To find its zero, the roll axis of our robot needs something for an inductive sensor to see over exactly half a turn; the axis goes 180° either way. The sensor is 8 mm across, detects steel up to 2 mm away and looks straight down at a point 34 mm from the axis.

Your part turns with an aluminium belt wheel. It lies in a recess in the wheel's top, 80 mm across and 1.5 mm deep, and the sensor's face is 1 mm above the wheel's rim. On top of it sits the flange of a spline nut, 51 mm across, whose 32 mm body passes down through the middle. Four M4 screws on a 40 mm circle, at 45° to the axes, go through flange and wheel. The change from seen to unseen must lie at 225°. We make 30 robots a year.

This wants a thin steel disc with half of its rim missing. I cut it by laser from 1.5 mm DC01, tumble it and plate it with zinc.

The thickness equals the recess, so the steel lies flush with the rim, 1 mm from the sensor. Where the steel is missing, the wheel's aluminium is 2.5 mm away, out of range.

The middle is a full 51 mm disc, the same as the nut's flange, so the flange clamps on an even face all round. It has a 32.4 mm bore to clear the nut's body and four 4.5 mm screw holes.

Beyond that only a half-round lobe remains, of 39.5 mm radius. It leaves 0.5 mm in the recess and covers the sensor's face, which reaches 38 mm. The lobe's straight edge runs through the axis at 225°, so it switches once in each half turn.

The model, in CadQuery:

```python
"""Roll vane."""

import math
import cadquery as cq


def polar(radius, angle, about=(0, 0)):
    return about[0] + radius * math.cos(math.radians(angle)), about[1] + radius * math.sin(math.radians(angle))


def circle(diameter, count, first=0, about=(0, 0)):
    return [polar(diameter / 2, first + k * 360 / count, about) for k in range(count)]


CLEAR = {3: 3.4, 4: 4.5, 5: 5.5, 6: 6.6, 8: 9}
VANE_T = 1.5
SPLINE_D = 32
SPLINE_FLANGE = 51
SPLINE_BOLTS = circle(40, 4, 45)
ROLL_VANE_R, ROLL_VANE_TURN = 39.5, 225  # the half-round lobe of the roll's vane, and its home edge

vane = (
    cq.Workplane("XY")
    .moveTo(*polar(ROLL_VANE_R, ROLL_VANE_TURN - 180))
    .threePointArc(polar(ROLL_VANE_R, ROLL_VANE_TURN - 90), polar(ROLL_VANE_R, ROLL_VANE_TURN))
    .lineTo(*polar(SPLINE_FLANGE / 2, ROLL_VANE_TURN))
    .threePointArc(polar(SPLINE_FLANGE / 2, ROLL_VANE_TURN + 90), polar(SPLINE_FLANGE / 2, ROLL_VANE_TURN + 180))
    .close()
    .moveTo(0, 0)
    .circle(SPLINE_D / 2 + 0.2)
    .pushPoints(SPLINE_BOLTS)
    .circle(CLEAR[4] / 2)
    .extrude(VANE_T)
)

result = vane
```
